A carriage drives itself along a fixed chain. Its geared motor stands upright behind the carriage plate, and this part holds it there.

- Datum: the drive axis, with z = 0 at the reducer's mounting face.
- The carriage plate's flat back is 52 mm in front of the axis. The plate ends 49 mm to the left of the axis, and its full width stops at z = 40. A guard stands 78 mm behind the axis.
- Reducer: body 80 mm across, standing on z = 0; pilot 60 mm across, 3 mm long; four M6 threads on a 70 mm circle. It comes in from above, its sprocket from below.
- The chain pulls 36 mm below z = 0, along a line 38.4 mm behind the axis: 1950 N steady, 4400 N peak, both ways.
- A fixed chain guide passes below, up to z = -26.
- The motor must return to the same place after service. Some wet.
- Yearly need: 30.

The chain pulls 90 mm behind the bolted face, so at peak the joint sees 4400 x 0.0904 = 398 N m. That calls for a deep block rather than a bracket. I mill it from 6061 plate, 97 x 102 x 40 mm, in two set-ups.

The reducer stands on a 10 mm floor, in an 82 mm pocket 30 mm deep. The walls round the pocket keep the shelf stiff, and the thinnest is 7.5 mm. The underside lies at z = -10, 16 mm above the chain guide. A 60 mm bore takes the pilot, and four M6 clearance holes take the screws.

Four M8 threads in the front face are 76 mm apart across and 22 mm in height. The 398 N m then adds 398 / 0.076 / 2 = 2.6 kN to each screw on one side, which an M8 takes easily. The threads are 17 mm deep and end short of the pocket.

Two 8 mm dowel holes, 52 mm apart, put the shelf back in place after service.

CAD program (FreeCAD, mm):

```python
"""Motor shelf. The drive axis stands at x = -85, y = -100 here, and the reducer's mounting face at z = 1572."""

import math
import FreeCAD as App
import Part
from FreeCAD import Vector

UP = Vector(0, 0, 1)
DOWN = Vector(0, 0, -1)
FRONT = Vector(0, -1, 0)
G18, G14, G38, G12 = 9.73, 13.16, 16.66, 20.96  # pipe threads, ISO 228
PITCH = {3: 0.5, 4: 0.7, 5: 0.8, 6: 1, 8: 1.25, 10: 1.5, 12: 1.75, 20: 2.5, G18: 0.907, G14: 1.337, G38: 1.337, G12: 1.814}
TAP_DRILL = {3: 2.5, 4: 3.3, 5: 4.2, 6: 5, 8: 6.8, 10: 8.5, 12: 10.2, 20: 17.5, G18: 8.8, G14: 11.8, G38: 15.25}
CLEARANCE = {3: 3.4, 4: 4.5, 5: 5.5, 6: 6.6, 8: 9, 10: 11}
LEAD_IN = 0.5
DOWEL_D = 8
DOWEL_L = 16
SIDE_TOP = 1115
GUIDE_H = 40
PAD_T = 12
CHAIN_PAD_T = 5
PILOT_D = 60
FLANGE_WALL = 10
SERVO_W = 80
DRIVE_H = GUIDE_H + FLANGE_WALL
POCKET_D = SERVO_W + 2
Y_PAD_TOP = SIDE_TOP + PAD_T
SADDLE_Z = Y_PAD_TOP + GUIDE_H
SADDLE_T = 35
SADDLE_TOP = SADDLE_Z + SADDLE_T
GIRDER_Y = (-100, 50)
GIRDER_H = 300
GIRDER_FOOT_T = 15
GIRDER_Z = SADDLE_TOP + GIRDER_FOOT_T
GIRDER_TOP = GIRDER_Z + GIRDER_H
X_RAIL_Y = GIRDER_Y[0] - PAD_T
X_DRIVE_X, X_DRIVE_Y = -85, -100
SLIDE_T = 25
CARRIAGE_X = 134
CARRIAGE_BACK = X_RAIL_Y - GUIDE_H
CARRIAGE_FACE = CARRIAGE_BACK - SLIDE_T
MOTOR_SHELF_T = 40


def span(size, middle=0):
    return middle - size / 2, middle + size / 2


def polar(radius, degrees):
    return radius * math.cos(math.radians(degrees)), radius * math.sin(math.radians(degrees))


def tan(degrees):
    return math.tan(math.radians(degrees))


def seats(way, points):
    """Where screw heads bear; way points out of the work."""
    return [(Vector(*p), way) for p in points]


def drill(places, d, depth, start=0):
    return [Part.makeCylinder(d / 2, depth, p - way * start, way * -1) for p, way in places]


def drill_points(places, d, start):
    return [Part.makeCone(d / 2, 0, d / 2 / tan(59), p - way * start, way * -1) for p, way in places]


def clear(places, m, grip):
    """Clearance holes."""
    return drill(places, CLEARANCE[m], grip)


def tap(places, m, start, depth):
    """Blind tapped holes, drilled three pitches deeper; they begin start under the seats."""
    core, extra = TAP_DRILL[m], 3 * PITCH[m]
    return (drill(places, m, depth, start)
            + drill(places, core, extra, start + depth)
            + drill_points(places, core, start + depth + extra))


def blind(places, d, depth):
    """Holes that end in the drill's point."""
    return drill(places, d, depth) + drill_points(places, d, depth)


def dowel_holes(places):
    """Reamed, each for one half of a dowel."""
    return blind(places, DOWEL_D, DOWEL_L / 2 + 2)


X_DRIVE = Vector(X_DRIVE_X, X_DRIVE_Y, GIRDER_TOP + CHAIN_PAD_T + DRIVE_H)
REDUCER_SCREWS = [(*polar(35, a), -FLANGE_WALL) for a in range(45, 360, 90)]
SHELF_UNDER = GIRDER_TOP + CHAIN_PAD_T + GUIDE_H
SHELF_MID = SHELF_UNDER + MOTOR_SHELF_T / 2
MOTOR_SHELF_SCREWS = seats(FRONT, [(x, CARRIAGE_FACE + 10, z) for x in span(76, X_DRIVE_X) for z in span(22, SHELF_MID)])
MOTOR_SHELF_DOWELS = seats(FRONT, [(x, CARRIAGE_BACK, SHELF_MID) for x in span(52, X_DRIVE_X)])


def reducer_seat(drive):
    """Pilot bore, pocket and screw holes for a reducer's output flange."""
    axis = [(drive, UP)]
    lead_in = Part.makeCone(PILOT_D / 2, PILOT_D / 2 + LEAD_IN, LEAD_IN, drive - UP * LEAD_IN)
    screws = seats(DOWN, [drive + Vector(*p) for p in REDUCER_SCREWS])
    return (drill(axis, PILOT_D, FLANGE_WALL)
            + drill(axis, POCKET_D, 40, -40)
            + [lead_in]
            + clear(screws, 6, FLANGE_WALL))


x, rear = span(2 * (CARRIAGE_X + X_DRIVE_X) - 1, X_DRIVE_X), X_DRIVE_Y + 50
shelf = Part.makeBox(x[1] - x[0], rear - CARRIAGE_BACK, MOTOR_SHELF_T, Vector(x[0], CARRIAGE_BACK, SHELF_UNDER))
rear_corners = [e for e in shelf.Edges if e.BoundBox.ZLength > 1 and e.CenterOfMass.y > rear - 1]
shelf = shelf.makeFillet(15, rear_corners)
for tool in (reducer_seat(X_DRIVE)
             + tap(MOTOR_SHELF_SCREWS, 8, 15, 17)
             + dowel_holes(MOTOR_SHELF_DOWELS)):
    shelf = shelf.cut(tool)

result = shelf.removeSplitter()
Part.show(result)
```
